Needed: a housing that holds a small brushless stator in line with its rotor, inside a spindle's tube. Heights are from the front end, z = 0.

- Stator: 23.97 mm outside, 32 mm long, starting at z = 12. Its windings are 22 mm across and stand 4.5 mm out at each end. A groove in it, 2.2 mm wide and 0.5 mm deep, must face angle 0°.
- Front piece: spigot 22.97 mm, 6 mm long. Rear piece: spigot 23.97 mm, 6 mm long, entering from z = 58. Both carry bearings, and have radial M2 threads 3 mm inside the case's ends, at 120°, 210° and 330°.
- Rotor to stator gap: 0.3 mm all round.
- Surrounding tube: 31.6 mm bore, up to 0.3 mm off centre; no contact.
- Torque 0.10 N m; about 4 W of steady heat must reach the front piece.
- Quantity: 1,500 a year.

The 0.3 mm air gap rules here. Both end pieces and the stator are centred by this part, so its two bores are turned in one chucking. Aluminium 6061 carries the stator's heat forward and keeps the spindle light.

The rear bore is 24 mm and runs from the back to z = 12, where it steps down to 23 mm. That 0.5 mm shoulder sets the stator's depth, and the windings still pass it. The stator is bonded in, because the wall is too thin for a heavy press fit.

The outside is 28 mm, which leaves walls of 2.5 and 2 mm. They are just thick enough to countersink M2 heads 1.1 mm deep, so the heads' edges rise less than 0.2 mm above the round face. The neighbours' uneven screw angles make each end fit one way only.

A threaded M2 hole at z = 28 and 0° takes a set screw. Its tip enters the stator's groove and fixes the angle while the bond sets.

CAD program (OpenSCAD, mm):

```openscad
// Motor case.

$fn = 96;

LEAD = 0.3;  // lead-in chamfer
CLEAR = 2.2;  // M2 clearance hole
SUNK_HEAD = 2.24;  // ISO 10642 head, in diameters
CASE_SCREW = 2;
SET_SCREW = 2;
CASE_OD = 28;
CASE_L = 58;
CASE_FRONT = 23;
CASE_SPIGOT_L = 6;
CASE_SCREW_ANGLES = [120, 210, 330];
CASE_SCREW_L = 5;
STATOR_OD = 24;
STATOR_FROM = 12;
STATOR_KEY_Z = 16;
eps = 0.01;

// A place on a round face, with its z pointing outward.
module radial(angle, r, z) {
    rotate([0, 0, angle]) translate([r, 0, z]) rotate([0, 90, 0]) children();
}

// A hole down along -z, open at the top.
module hole(d, depth) {
    translate([0, 0, -depth]) cylinder(d = d, h = depth + eps);
}

// A hole with a 90 degree countersink.
module countersunk_hole(d, head_d, depth) {
    hole(d, depth);
    translate([0, 0, -head_d / 2])
        cylinder(r1 = 0, r2 = head_d / 2 + eps, h = head_d / 2 + eps);
}

// Half section of the case, with its lead-in chamfers.
module section() {
    polygon([
        [CASE_FRONT / 2 + LEAD, 0],
        [CASE_OD / 2 - LEAD, 0],
        [CASE_OD / 2, LEAD],
        [CASE_OD / 2, CASE_L - LEAD],
        [CASE_OD / 2 - LEAD, CASE_L],
        [STATOR_OD / 2 + LEAD, CASE_L],
        [STATOR_OD / 2, CASE_L - LEAD],
        [STATOR_OD / 2, STATOR_FROM],
        [CASE_FRONT / 2, STATOR_FROM],
        [CASE_FRONT / 2, LEAD]
    ]);
}

difference() {
    rotate_extrude() section();
    for (a = CASE_SCREW_ANGLES, z = [CASE_SPIGOT_L / 2, CASE_L - CASE_SPIGOT_L / 2])
        radial(a, CASE_OD / 2, z)
            countersunk_hole(CLEAR, SUNK_HEAD * CASE_SCREW, CASE_SCREW_L);
    radial(0, CASE_OD / 2, STATOR_FROM + STATOR_KEY_Z)
        hole(SET_SCREW, CASE_SCREW_L);
}
```
